Cables run openly through the thigh of a robot's leg, between two side posts 106 mm apart, and a cover has to hide them and keep fingers off, 100 times a year. It stands on a flat crossbar and reaches up into a round recess, 90.4 mm in diameter and 2 mm deep, whose mouth is 113 mm above that crossbar; seen from the recess's axis, the cables come up through a 14 mm hole centred at (−33, 13) mm, and leave through a slot in the recess's floor, 8.4 mm wide in x and 20 mm long in y, centred at (−38.5, −6) mm. The part above is screwed hard onto the posts and must not rest on this cover, which carries no load.

A plain length of drawn tube does the job, so nothing is machined but the two saw cuts. I take 6063-T6, 90 mm outside with a 2 mm wall. The outside drops into the recess with 0.4 mm of play. The 86 mm inside just clears the cable hole, whose far edge is 42.5 mm from the axis against 43. The slot above reaches 44.5 mm from the axis, so the tube's rim stands 1.5 mm into it, right beside the cables. A sharp sawn edge there could cut their insulation, so the inner edges of both ends are rounded by hand to about 0.5 mm before the tube is fitted.

The length matters most. From the crossbar to the bottom of the recess is 115 mm. A tube of exactly that length would sometimes come off the saw too long and hold the upper part off its posts, since a saw cut varies by about 0.3 mm. I make it 114.5 mm. It then sits 1.5 mm deep in the recess, cannot slip out sideways, and keeps 0.5 mm of end play. It needs no screws, because the parts above and below trap it.

CAD program (CadQuery, mm):

```python
"""Thigh tube. Hides the cables between knee and hip. z is measured from the knee's axis, 82 mm below the crossbar's top."""

import cadquery as cq

KNEE_Z = 638
HIP_Z = 905
THIGH_TIE = 82
THIGH_TUBE = (86, 90)
TUBE_SEAT = 2
TUBE_END_PLAY = 0.5  # so that the part above bears on the posts and not on the tube
TUBE_ROUND = 0.5  # of the inner edges at both ends, so that they don't cut the cables
HIP_FOOT = (-72, -42)

THIGH_TOP = HIP_Z + HIP_FOOT[0] - KNEE_Z

bore, outside = THIGH_TUBE
tube = (
    cq.Workplane("XY")
    .workplane(offset=THIGH_TIE)
    .circle(outside / 2)
    .circle(bore / 2)
    .extrude(THIGH_TOP + TUBE_SEAT - TUBE_END_PLAY - THIGH_TIE)
    .edges("%CIRCLE")
    .edges(cq.selectors.RadiusNthSelector(0))
    .fillet(TUBE_ROUND)
)

result = tube
```
